Inside a 15 kV switchgear cabinet, this beam carries the rear edges of up to three interrupters side by side, and the insulators of their conductors. Measure x from the cabinet's middle toward the cables, y sideways from its middle, z from the pad (mm).
- Posts: inner faces at y ±933, from x 171 to 247.
- Interrupters: centred on y 0 and ±609.6, resting at z 770. Allow 150 kg each, half of it here. M10 fixings at x 197, 215 to either side of each centre, go into a threaded bar, 25 x 12, under the beam's top.
- Insulators: three for each interrupter, at its centre and 184 to either side. They stand on an upright face at x 171, reach toward the middle, and take M10 bolts at z 727, turned from the cable side.
- Live coated rods pass below, tops at z 607; keep 85 of air.
- -30 to 40 °C, outdoors but sheltered from rain.
- 300 a year.

Interrupters need a level top and insulators an upright face, so a channel suits both. It is cut from 4 mm S235, folded, welded between the posts and painted with the frame.

The air gap limits its height: 770 - 75 = 695 mm, and 695 - 607 leaves 88 mm before the beam is loaded.

Three interrupters put 3 x 150 x 9.81/2 = 2,210 N on it. Spread over 1,866 mm, that bends it with 2,210 x 1,866/8 = 515,000 N mm. A section through a bolt hole has about 12,100 mm³, so the interrupters cause about 43 MPa.

They also make it sag by up to 5 x 2,210 x 1,866³/(384 x 210,000 x 547,000) = 1.6 mm, right above the middle rods, which leaves about 86 mm under load. A beam 78 mm high would have exactly 85 mm when empty, and would miss the air gap by 1.5 mm with the interrupters on it.

The flanges are 47 mm wide. The threaded bar then lies flat under the top one, 5.5 mm clear of the bend. The open side faces the cables, where a spanner can reach the insulators' bolts.

Those nine holes lie 43 mm below the top, close to mid-height, where they cost little bending strength. All holes are 11 mm for M10.

The model, in OpenSCAD:

```openscad
// Rear shelf rail. Its origin is the middle of its upper back edge, at x 171, y 0, z 770 in the cabinet.

$fn = 96;
eps = 0.01;

HEAVY = 4;
CLEAR = 11;  // clearance hole for an M10 thread
BAY_Y = 941;
MID_POST_T = 8;
MID_POST_FACE = BAY_Y - MID_POST_T;
SHELF_Z = 770;
SHELF_RAIL_H = 75;  // leaves room below for the beam's sag
SHELF_RAIL_W = 47;
WAY_PITCH = 609.6;
PHASE_PITCH = 184;
BAYS = [-WAY_PITCH, 0, WAY_PITCH];
PHASES = [-PHASE_PITCH, 0, PHASE_PITCH];
SUPPORT_Z = 727;
VFI_BACK = 171;
PAN_BOLT_X = 197;
PAN_BOLT_Y = 215;
SHELF_BOLTS = [for (y = BAYS, s = [-1, 1]) y + s * PAN_BOLT_Y];

module rounded(size, r) {
    offset(r = r) offset(delta = -r) square(size);
}

// A channel of sheet t thick, open toward +x, bent at inside radius t.
module channel(w, h, t) {
    intersection() {
        square([w, h]);
        difference() {
            rounded([2 * w, h], 2 * t);
            translate([t, t]) rounded([2 * w, h - 2 * t], t);
        }
    }
}

difference() {
    rotate([90, 0, 0])
        linear_extrude(height = 2 * MID_POST_FACE, center = true)
            translate([0, -SHELF_RAIL_H])
                channel(SHELF_RAIL_W, SHELF_RAIL_H, HEAVY);

    for (y = SHELF_BOLTS)
        translate([PAN_BOLT_X - VFI_BACK, y, -HEAVY - eps])
            cylinder(d = CLEAR, h = HEAVY + 2 * eps);

    for (y = BAYS, d = PHASES)
        translate([-eps, y + d, SUPPORT_Z - SHELF_Z])
            rotate([0, 90, 0])
                cylinder(d = CLEAR, h = HEAVY + 2 * eps);
}
```
